A toy robot's head turns on a hollow acetal post, which needs an upper bearing in the frame.
- Datum: top of the frame's housing, heights upward.
- Housing: glass-filled nylon, 20 mm bore, 8 deep, narrowing by 0.6° a side. Its lowest 3.7 mm are open at the front, over a quarter of the circle.
- A loose trim trough, 2 mm thick with a 20.5 mm hole, lies on the housing and must be held down.
- Post: 17 mm journal at the top, narrowing downward by 0.6° a side. Its 25.5 mm foot faces down at 3.5, with a 1 mm radius in the corner.
- A gear turns just below, with its top at -8.4.
- Load: 50 N when a child leans on the head. The post has a second bearing lower down.
- Motion: 60° each way at 120°/s, in damping grease.
- 20,000 a year.

The bush has three jobs: journal bearing, thrust washer and clamp for the trim. One flanged piece does them all.

The flange is 25 mm across and 1.5 thick. It lies on the trim from 2 to 3.5 mm and carries the post's foot. With the larger chamfer asked for below, the contact runs from 19.2 to 25 mm across, or 201 mm², so 50 N gives 0.25 MPa. Moulded nylon is ample for that at such a slow turn, and runs well against acetal.

The sleeve presses into the housing with 0.08 mm at its top. It narrows by the same 0.6° as the bore, so it grips over its length, save where the housing is open at the front. A lead-in of 0.3 mm starts it. It ends at -8, which leaves 0.4 mm to the gear.

The bore is 17.2 mm at the top, with a 0.5 mm chamfer for the radius in the post's corner. The chamfer is too small: its upper edge meets the radius 0.08 mm early, so the post stands on that edge and not on the flange. The chamfer must be 1 mm before the part is made. Its upper edge is then 19.2 mm across and clears the radius, which ends at 19 mm.

The part in CadQuery (millimetres):

```python
"""Neck bush. Its flange holds the trim down and is the head's thrust washer; the post's foot keeps it in.
The top of the frame's housing lies at z = 179.5."""

import math
import cadquery as cq

BORE_DRAFT = 0.6
LEAD_IN = 0.3
POST_Z = (183, 196)
LINER_Z = (179.5, 181.5)
JOURNAL_D = 17
BUSH_D = 20
BUSH_FLANGE = 25
SHELF_Z = 171.5
ROOT_R = 1


def lean(length, draft):
    return abs(length) * math.tan(math.radians(draft))


bore, outside = JOURNAL_D / 2 + 0.1, BUSH_D / 2 + 0.04
low, high = outside - lean(LINER_Z[0] - SHELF_Z, BORE_DRAFT), outside + lean(LINER_Z[1] - LINER_Z[0], BORE_DRAFT)

bush = (
    cq.Workplane("XZ")
    .polyline([
        (bore - lean(POST_Z[0] - SHELF_Z, BORE_DRAFT), SHELF_Z),
        (low - LEAD_IN, SHELF_Z),
        (low, SHELF_Z + LEAD_IN),
        (high, LINER_Z[1]),
        (BUSH_FLANGE / 2, LINER_Z[1]),
        (BUSH_FLANGE / 2, POST_Z[0]),
        (bore + ROOT_R / 2, POST_Z[0]),
        (bore, POST_Z[0] - ROOT_R / 2),
    ])
    .close()
    .revolve(360, (0, 0, 0), (0, 1, 0))
)

result = bush
```
